Twelve of these make the 400 mm protective ball of an indoor drone. Datum: the pentagon's axis and flat inner face, 184.5 mm from the ball's centre.

- Corners lie on a 69.3 mm radius. From each a leg runs 40.8 mm, sloping 31.7° inward, and butts against a neighbour's.
- A joining piece under each leg has a spine 1.4 wide, 1.95 high and 20.4 long from the butt. At 23 mm from the butt its socket, 4.5 wide, opens along the module's axis and passes a 2 x 6 thread-forming screw.
- Carbon rods to be held inside: 3 x 74 in each side; two of 2 x 36, 4.4 apart, in each leg.
- Some sides are gripped in a soft-lined channel, 7.9 x 10.3.
- Wall knock at 3 m/s: about 4.3 N m of bending in a side, estimated.
- Stay between 180 and 205 mm from the ball's centre.
- Dry, 0 to 40 °C. 24,000 a year, in two colours.

At 24,000 a year, one injection mould makes both colours. Polycarbonate suits a shell that must bend and return, but not alone: 4.3 N m on a plain 8 x 5.2 mm side gives 4,300/36 = 119 MPa, and PC yields near 62. So it is moulded over the fifteen rods. By stiffness, a 3 mm rod takes roughly 70% of a side's bending.

The mould must hold the rods while plastic flows. Four slots under each side's rod and two small windows over it are left by the cradles and pins; the legs have smaller marks.

Sides and legs are round outside and flare into a smooth dome at each node, with honeycomb pockets 1 mm deep underneath. Under each leg are a groove for the spine and a gusseted boss 4.2 mm wide for the screw. The boss stands along the module's axis, so it leaves the mould straight and enters its socket as the module is pushed home. Each leg's lower tip is cut level for a gate.

CAD program (FreeCAD, mm):

```python
"""Cage module."""

import math
import FreeCAD as App
import Part
from FreeCAD import Vector

DRAFT, LEAD_IN = 1, 0.4
X, Y, Z = Vector(1, 0, 0), Vector(0, 1, 0), Vector(0, 0, 1)


def sin(angle):
    return math.sin(math.radians(angle))


def cos(angle):
    return math.cos(math.radians(angle))


def tan(angle):
    return sin(angle) / cos(angle)


def turned(point, angle):
    return App.Rotation(Z, angle).multVec(point)


def shift(x, y, z):
    return App.Placement(Vector(x, y, z), App.Rotation())


def turn(axis, angle):
    return App.Placement(Vector(), App.Rotation(axis, angle))


def placed(shape, place):
    return shape.transformed(place.toMatrix())


CORNER_R = 202  # to the corners of the pattern; the rounded nodes make the ball 400 across
SIDES = 5
SECTOR = 360 / SIDES
MODULE_TILT = math.degrees(math.atan(2))  # between the axes of two neighbouring modules
LEG_SLOPE = MODULE_TILT / 2
HEXAGON_SLOPE = math.degrees(math.atan(tan(LEG_SLOPE) / cos(SECTOR / 2)))
STRUT_LENGTH = 4 * CORNER_R / math.sqrt(58 + 18 * math.sqrt(5))
NODE_R = STRUT_LENGTH / 2 / sin(SECTOR / 2)
APOTHEM = NODE_R * cos(SECTOR / 2)
STRUT_DEPTH = 5.2  # from the crest to the flat inner face
STRUT_IN, STRUT_OUT = 5.2, 2.8  # from the crest to the pentagon's and the hexagon's rim
LEG_WIDTH = 8
CROWN = 2.1
FLANK, SIDE_DRAFT = 0.6, 2  # share of a strut's height over which its sides are upright
FLARE, RIM_BLEND, CROWN_BLEND = 22, 13.5, 8  # from a node's centre along its struts
ROD_D, ROD_LENGTH, ROD_IN, ROD_Z, ROD_SLOT_WIDTH = 3, 74, 1.5, 1.95, 2.6  # a strut's rod runs on into both nodes
JOINT_ROD_D = 2
LEG_ROD_LENGTH = 36
LEG_ROD_END, LEG_ROD_PITCH, LEG_ROD_Z = 3.5, 4.4, 0.7  # from the butt and the valley; they pass groove and screw on both sides
ROD_COVER = 0.4
ROD_CRADLE = (2.4, 1.2)
LEG_PIN = (1.2, 1.2)
LEG_CRADLES = (7, 16)
LEG_PINS = (12,)
BRIDGE, BRIDGE_PITCH = (4.4, 2, 0.9), 11.5
PIN_HOLE, PIN_PITCH = (3.2, 1.4), 29
CELL_FLATS, CELL_RIB, CELL_DEPTH = 3.2, 1.3, 1
CELLS = [(-1, 0), (0, 0), (1, 0), (2, 0), (-1.5, 1), (-0.5, 1), (0.5, 1), (-2, 2), (-1, 2)]  # along and across the leg
GROOVE_LENGTH, GROOVE_WIDTH, GROOVE_DEPTH = 20.8, 1.7, 2.1  # under a leg, for the splice's spine
BOSS_AT, BOSS_DROP, BOSS_WIDTH, BOSS_ROUND = 23, 2.3, 4.2, 1  # under a leg, in the splice's eye
BOSS_LENGTH, BOSS_GUSSET, BOSS_PILOT = 6, 1.5, (1.7, 5.5)
GATE_FLAT = 1  # a leg's lower tip is cut level so far above its valley, and the module is gated there
M2_HOLE = 2.2
CREST = Vector(NODE_R, 0, STRUT_DEPTH)
VALLEY = Vector(NODE_R, 0, 0)
LEG_WAY = Vector(cos(LEG_SLOPE), 0, -sin(LEG_SLOPE))
LEG_OUT = Vector(sin(LEG_SLOPE), 0, cos(LEG_SLOPE))
STRUT_WAY, STRUT_SIDE = turned(Y, SECTOR / 2), turned(X, SECTOR / 2)
LEG_END = App.Placement(CREST + LEG_WAY * (STRUT_LENGTH / 2) - LEG_OUT * (STRUT_DEPTH * cos(LEG_SLOPE)),
                        App.Rotation(Y, LEG_SLOPE))
LEG_RIM_DROP = LEG_WIDTH / 2 * tan(SECTOR / 2) * sin(LEG_SLOPE)
LEG_FLOOR = LEG_END.Base.z + GATE_FLAT
SECTORS = [turn(Z, SECTOR * k) for k in range(SIDES)]
STRUT_MIDDLES = [sector * turn(Z, SECTOR / 2) * shift(APOTHEM, 0, 0) for sector in SECTORS]
BOSS_END = shift(-BOSS_AT, 0, -BOSS_DROP) * turn(Y, -LEG_SLOPE)  # from a leg's end; a boss stands along its module's axis
ROD_PLACE = shift(-ROD_IN, 0, ROD_Z) * turn(X, 90) * turn(Z, 90)
LEG_ROD_LINES = [LEG_END * shift(0, side * LEG_ROD_PITCH / 2, LEG_ROD_Z) for side in (1, -1)]
LEG_RODS = [line * shift(-LEG_ROD_END - LEG_ROD_LENGTH / 2, 0, 0) * turn(Y, -90) for line in LEG_ROD_LINES]


def around(shapes):
    """Copies of these shapes in all sectors."""
    return [placed(shape, sector) for sector in SECTORS for shape in shapes]


def flank(crown_way, rim):
    """Control points of half a strut's section at the node: crest, crown, shoulder and rim."""
    rise = FLANK * (CREST.z + CROWN * crown_way.z - rim.z)
    lean = Vector(crown_way.x, crown_way.y, 0).normalize() * (rise * tan(SIDE_DRAFT))
    return [CREST, CREST + crown_way * CROWN, rim + Z * rise - lean, rim]


def flipped(points):
    return [Vector(p.x, -p.y, p.z) for p in points]


ACROSS_STRUT = STRUT_SIDE * cos(HEXAGON_SLOPE / 2) - Z * sin(HEXAGON_SLOPE / 2)
INNER_FLANK = flank(ACROSS_STRUT * -1, VALLEY - STRUT_SIDE * STRUT_IN)
OUTER_FLANK = flank(ACROSS_STRUT, VALLEY + (STRUT_SIDE - Z * tan(HEXAGON_SLOPE)) * STRUT_OUT)
LEG_FLANK = flank(Y, VALLEY + Y * (LEG_WIDTH / 2) - Z * (LEG_RIM_DROP / cos(LEG_SLOPE)))
LEG_TIP = [p + LEG_WAY * (LEG_END.Base - p).dot(LEG_WAY) for p in LEG_FLANK]


def outline(curves, corners):
    """A flat outline of Bezier curves and a run of straight edges."""
    edges = []
    for points in curves:
        curve = Part.BezierCurve()
        curve.setPoles(points)
        edges.append(curve.toShape())
    edges += Part.makePolygon(corners).Edges
    return Part.Wire(Part.sortEdges(edges)[0])


def flat_face(curves, corners):
    """A flat face bounded by Bezier curves and a run of straight edges."""
    return Part.Face(outline(curves, corners))


def bezier_face(rows):
    surface = Part.BezierSurface()
    surface.increase(len(rows) - 1, len(rows[0]) - 1)
    for i, row in enumerate(rows, 1):
        for j, point in enumerate(row, 1):
            surface.setPole(i, j, point)
    return surface.toShape()


def polygon(points):
    return Part.makePolygon(points + points[:1])


def regular_polygon(centre, radius, sides, rotation=0):
    return polygon([centre + turned(X * radius, rotation + 360 * k / sides) for k in range(sides)])


def tapered(start, end):
    """A solid with straight sides between two outlines."""
    return Part.makeLoft([start, end], True, True)


def strut_section():
    inner, outer = ([p + STRUT_WAY * FLARE for p in side] for side in (INNER_FLANK, OUTER_FLANK))
    return outline([inner, outer], [inner[-1], VALLEY + STRUT_WAY * FLARE, outer[-1]])


def node_skin():
    """A node with its leg: three round struts flare into one smooth dome over flat inner faces."""
    def along(side, way, crown, rim):
        return [p + way * run for p, run in zip(side, (crown, crown, rim, rim))]

    def mitre(a, b):
        return [top] + [(p + q) * 0.5 for p, q in zip(a[1:], b[1:])]

    sides = ((INNER_FLANK, STRUT_WAY), (OUTER_FLANK, STRUT_WAY), (LEG_FLANK, LEG_WAY))
    starts = [along(*side, FLARE, FLARE) for side in sides]
    blends = [along(*side, CROWN_BLEND, RIM_BLEND) for side in sides]
    top = (blends[0][0] + flipped(blends[0])[0] + blends[2][0]) * (1 / 3)
    mitres = [mitre(blends[0], flipped(blends[0])), *[mitre(blends[1], blends[2])] * 2]
    patches = [*map(list, zip(starts, blends, mitres)), [starts[2], LEG_TIP]]
    rims = [[row[-1] for row in patch] for patch in patches]
    neck = VALLEY + STRUT_WAY * FLARE
    half = [*map(bezier_face, patches),
            flat_face(rims[1:], [LEG_TIP[-1], LEG_END.Base, VALLEY, neck, rims[1][0]])]
    flat = flat_face([rims[0], flipped(rims[0])], [rims[0][0], neck, VALLEY, *flipped([neck, rims[0][0]])])
    end = flat_face([LEG_TIP, flipped(LEG_TIP)], [LEG_TIP[-1], LEG_END.Base, flipped(LEG_TIP)[-1]])
    return [flat, end, *half, *[face.mirror(Vector(), Y) for face in half]]


def strut_skin():
    return strut_section().extrude(STRUT_WAY * (STRUT_LENGTH - 2 * FLARE)).Faces


def pentagon_of(node, strut):
    """Five nodes and the struts between them, face to face."""
    skin = Part.makeCompound(around(node + strut))
    skin.sewShape()
    return Part.makeSolid(skin).removeSplitter()


def under_faces(depth=0):
    """All that lies under a module's inner faces, with these moved outward by depth."""
    top = NODE_R + depth * tan(HEXAGON_SLOPE / 2) / cos(SECTOR / 2)
    return tapered(regular_polygon(Z * (depth - STRUT_LENGTH * tan(LEG_SLOPE)), top + STRUT_LENGTH, SIDES),
                   regular_polygon(Z * depth, top, SIDES))


def leg_groove():
    """Under a leg, for the spine that keeps it in line with the next; the butt is at x = 0, the node toward -x."""
    def rectangle(z, inset):
        x1, x2, y = -GROOVE_LENGTH + inset, LEAD_IN - inset, GROOVE_WIDTH / 2 - inset
        return polygon([Vector(x1, -y, z), Vector(x2, -y, z), Vector(x2, y, z), Vector(x1, y, z)])

    return tapered(rectangle(-GROOVE_DEPTH / 2, 0), rectangle(GROOVE_DEPTH, 1.5 * GROOVE_DEPTH * tan(SIDE_DRAFT)))


def screw_boss(play=0):
    """A boss with a gusset toward the butt, from its end face at z = 0; with play, the socket that takes it. Its far side slants
    to the leg: it leads the boss into the splice's eye, draws the butt shut over the mouldings' scatter of 0.1, and takes the pull."""
    near, far = BOSS_WIDTH / 2 + play, -BOSS_WIDTH / 2
    profile = [(far, 0), (near, 0), (near + BOSS_GUSSET * tan(LEG_SLOPE + DRAFT), BOSS_GUSSET),
               (far - BOSS_LENGTH * tan(DRAFT), BOSS_LENGTH)]
    boss = Part.Face(polygon([Vector(x, -2 * near, z) for x, z in profile])).extrude(Y * (4 * near))
    low, high = -BOSS_LENGTH, 2 * BOSS_LENGTH
    y_low, y_high = near + low * tan(SIDE_DRAFT), near + high * tan(SIDE_DRAFT)
    sides = [(-y_low, low), (y_low, low), (y_high, high), (-y_high, high)]
    boss = boss.common(Part.Face(polygon([Vector(-BOSS_LENGTH, y, z) for y, z in sides])).extrude(X * (2 * BOSS_LENGTH)))
    uprights = [e for e in boss.Edges if e.BoundBox.ZMin < 0.1 < e.BoundBox.ZMax]
    return boss.makeFillet(BOSS_ROUND, uprights)


def boss_pilot():
    lead_in = Part.makeCone(M2_HOLE / 2, BOSS_PILOT[0] / 2, LEAD_IN)
    return lead_in.fuse(Part.makeCylinder(BOSS_PILOT[0] / 2, BOSS_PILOT[1] - LEAD_IN, Z * LEAD_IN))


def make_rod(diameter, length):
    return Part.makeCylinder(diameter / 2, length, Z * (-length / 2))


def node_pockets():
    """Honeycomb cells under a node, whose floors leave a skin on the rods, and the groove under its leg."""
    pitch = CELL_FLATS + CELL_RIB
    spots = {(NODE_R + i * pitch, side * j * pitch * sin(60)) for i, j in CELLS for side in (1, -1)}
    cells = []
    for x, y in sorted(spots):
        cells.append(tapered(
            regular_polygon(Vector(x, y, STRUT_DEPTH - FLARE), (CELL_FLATS / 2 + FLARE * tan(DRAFT)) / cos(30), 6, 30),
            regular_polygon(Vector(x, y, STRUT_DEPTH), CELL_FLATS / 2 / cos(30), 6, 30)))
    pockets = Part.makeCompound(cells).common(under_faces(CELL_DEPTH))
    strut_cover = make_rod(ROD_D + 2 * ROD_COVER, ROD_LENGTH + 2 * ROD_COVER)
    pockets = pockets.cut([placed(strut_cover, middle * ROD_PLACE) for middle in (STRUT_MIDDLES[0], STRUT_MIDDLES[-1])])
    leg_cover = make_rod(JOINT_ROD_D + 2 * ROD_COVER, LEG_ROD_LENGTH + 2 * ROD_COVER)
    pockets = pockets.cut([placed(leg_cover, place) for place in LEG_RODS])
    return pockets.Solids + [placed(leg_groove(), LEG_END)]


def rod_slots():
    """Four slots under a rod, where the mould cradles it."""
    length = BRIDGE_PITCH - BRIDGE[1]
    return [Part.makeBox(ROD_SLOT_WIDTH, length, BRIDGE[2] + ROD_Z,
                         Vector(-ROD_IN - ROD_SLOT_WIDTH / 2, k * BRIDGE_PITCH - length / 2, -BRIDGE[2]))
            for k in (-1.5, -0.5, 0.5, 1.5)]


def rod_pins():
    """Two holes over a rod, where the mould holds it down."""
    def slot(centre, growth):
        r, s = PIN_HOLE[1] / 2 + growth, (PIN_HOLE[0] - PIN_HOLE[1]) / 2
        a, b, c, d = (centre + Vector(x, y, 0) for x, y in ((r, s), (-r, s), (-r, -s), (r, -s)))
        return Part.Wire([Part.Arc(a, centre + Y * (s + r), b).toShape(), Part.LineSegment(b, c).toShape(),
                          Part.Arc(c, centre - Y * (s + r), d).toShape(), Part.LineSegment(d, a).toShape()])

    spots = [Vector(-ROD_IN, side * PIN_PITCH / 2, ROD_Z) for side in (-1, 1)]
    return [tapered(slot(spot, 0), slot(spot + Z * STRUT_DEPTH, STRUT_DEPTH * tan(DRAFT))) for spot in spots]


def rod_bridges():
    return [Part.makeBox(*BRIDGE, Vector(-(STRUT_IN + BRIDGE[0]) / 2, k * BRIDGE_PITCH - BRIDGE[1] / 2, -BRIDGE[2]))
            for k in (-1, 0, 1)]


def make_strut_rod():
    return make_rod(ROD_D, ROD_LENGTH)


def make_leg_rod():
    return make_rod(JOINT_ROD_D, LEG_ROD_LENGTH)


def rounded_rectangle(centre, length, width, radius):
    x, y = length / 2 - radius, width / 2 - radius
    arcs = []
    for k, (i, j) in enumerate(((x, y), (-x, y), (-x, -y), (x, -y))):
        arcs.append([centre + Vector(i, j, 0) + turned(X * radius, 90 * k + angle) for angle in (0, 45, 90)])
    edges = []
    for arc, following in zip(arcs, arcs[1:] + arcs[:1]):
        edges += [Part.Arc(*arc).toShape(), Part.LineSegment(arc[-1], following[0]).toShape()]
    return Part.Wire(edges)


def rod_holders(points, way, size):
    """Blades of the mould that meet a leg's rods at these points of their axes, from above (way 1) or from below (-1)."""
    growth = STRUT_DEPTH * tan(DRAFT)
    return [tapered(rounded_rectangle(point, *size, LEAD_IN),
                    rounded_rectangle(point + Z * (way * STRUT_DEPTH), size[0] + 2 * growth, size[1] + 2 * growth,
                                      LEAD_IN + growth))
            for point in points]


def leg_cradles():
    return rod_holders([line.multVec(Vector(-back, 0, 0)) for line in LEG_ROD_LINES for back in LEG_CRADLES], -1, ROD_CRADLE)


def leg_pins():
    return rod_holders([line.multVec(Vector(-back, 0, 0)) for line in LEG_ROD_LINES for back in LEG_PINS], 1, LEG_PIN)


def make_cage_module():
    """Moulded over fifteen carbon rods, which meet in the nodes: one in each strut and two in each leg."""
    rod_room = placed(make_strut_rod(), ROD_PLACE).fuse(rod_slots() + rod_pins())
    module = pentagon_of(node_skin(), strut_skin())
    module = module.cut(around(node_pockets()))
    bosses = around([placed(screw_boss(), LEG_END * BOSS_END)])
    bridges = [placed(bridge, middle) for middle in STRUT_MIDDLES for bridge in rod_bridges()]
    module = module.fuse(bosses + bridges)
    module = module.cut(around([placed(boss_pilot(), LEG_END * BOSS_END)]))
    module = module.cut(around([*leg_cradles(), *leg_pins(), *[placed(make_leg_rod(), place) for place in LEG_RODS]]))
    module = module.cut([placed(rod_room, middle) for middle in STRUT_MIDDLES])
    module = module.cut(Part.makeBox(4 * CORNER_R, 4 * CORNER_R, STRUT_LENGTH,
                                     Vector(-2 * CORNER_R, -2 * CORNER_R, LEG_FLOOR - STRUT_LENGTH)))
    return module.removeSplitter()


result = make_cage_module()
Part.show(result)
```
